Four fixed cameras look out of a mast head in four directions, 90° apart. One part should hold them all and carry the lid.

Datum: mast axis at the mast's top face. The head's floor, 3 mm thick, lies on that face. The housing's flat sides have their inner faces 62 mm from the axis, with a lens hole in each at z = 33. A camera measures 21.7 mm from its mounting face to its lens rim; its flange is 36 square with two screw holes at opposite corners, 14 mm out each way, and its lead leaves at the back. A cable gland, 34 across its corners and 21 high, rises in the middle. The mast has four M4 threads on a 46 mm circle. The lid lies at z = 62 and has four M3 screws on a 64 mm square.

The head is vented, so it gets damp inside. Twenty a year.

The cameras set the width. From the wall at 62 mm, less 21.7 for the camera and 0.3 of play, their seats lie 40 mm from the axis. That makes an 80 mm square box, open at the top.

With four seats, a hollow inside and holes from five sides, milling would take many set-ups, and a mould isn't worth it for 20 a year. Printed in PA12 powder it needs no tool, and damp doesn't corrode it.

The walls are 6 mm, thick enough for tapping screws in 2.3 holes. A 16 mm hole behind each camera lets its lead into the box. The floor, 4 mm thick, has a 36 mm hole round the gland and four 4.5 holes; the same screws clamp carrier and head floor to the mast.

Posts of 12 mm in the corners rise to z = 62 and take M3 inserts for the lid. They also brace the walls, so the four views keep their angles.

CAD program (CadQuery, mm):

```python
"""Camera carrier."""

import cadquery as cq

PLATE = 3
CLEAR = {3: 3.4, 4: 4.5, 5: 5.5, 6: 6.6, 8: 9}  # clearance holes, ISO 273 medium
GLAND_ROOM = 36
PLUG_PCD = 46
HEAD_H = 62
CARRIER_W = 80
LID_PITCH = 64
PM = (1, -1)

EYE_BOLTS = [(i * 14, i * 14) for i in PM]

pocket = (
    cq.Workplane("XY", origin=(0, 0, PLATE + 4))
    .rect(CARRIER_W - 12, CARRIER_W - 12)
    .extrude(HEAD_H)
    .cut(
        cq.Workplane("XY", origin=(0, 0, PLATE + 4))
        .rarray(LID_PITCH, LID_PITCH, 2, 2)
        .circle(6)
        .extrude(HEAD_H)
    )
)

carrier = (
    cq.Workplane("XY", origin=(0, 0, PLATE))
    .rect(CARRIER_W, CARRIER_W)
    .extrude(HEAD_H - PLATE)
    .edges("|Z")
    .fillet(6)
    .cut(pocket)
)

carrier = (
    carrier.copyWorkplane(cq.Workplane("XY", origin=(0, 0, PLATE + 4)))
    .hole(GLAND_ROOM)
    .copyWorkplane(cq.Workplane("XY", origin=(0, 0, PLATE + 4)))
    .polarArray(PLUG_PCD / 2, 45, 360, 4)
    .hole(CLEAR[4])
    .copyWorkplane(cq.Workplane("XY", origin=(0, 0, HEAD_H)))
    .rarray(LID_PITCH, LID_PITCH, 2, 2)
    .hole(4, 8)  # M3 inserts
)

eye = (
    cq.Workplane("YZ", origin=(CARRIER_W / 2, 0, HEAD_H / 2 + 2))
    .circle(16 / 2)
    .pushPoints(EYE_BOLTS)
    .circle(2.3 / 2)
    .extrude(-9)
)
for k in range(4):
    carrier = carrier.cut(eye.rotate((0, 0, 0), (0, 0, 1), 90 * k))

result = carrier
```
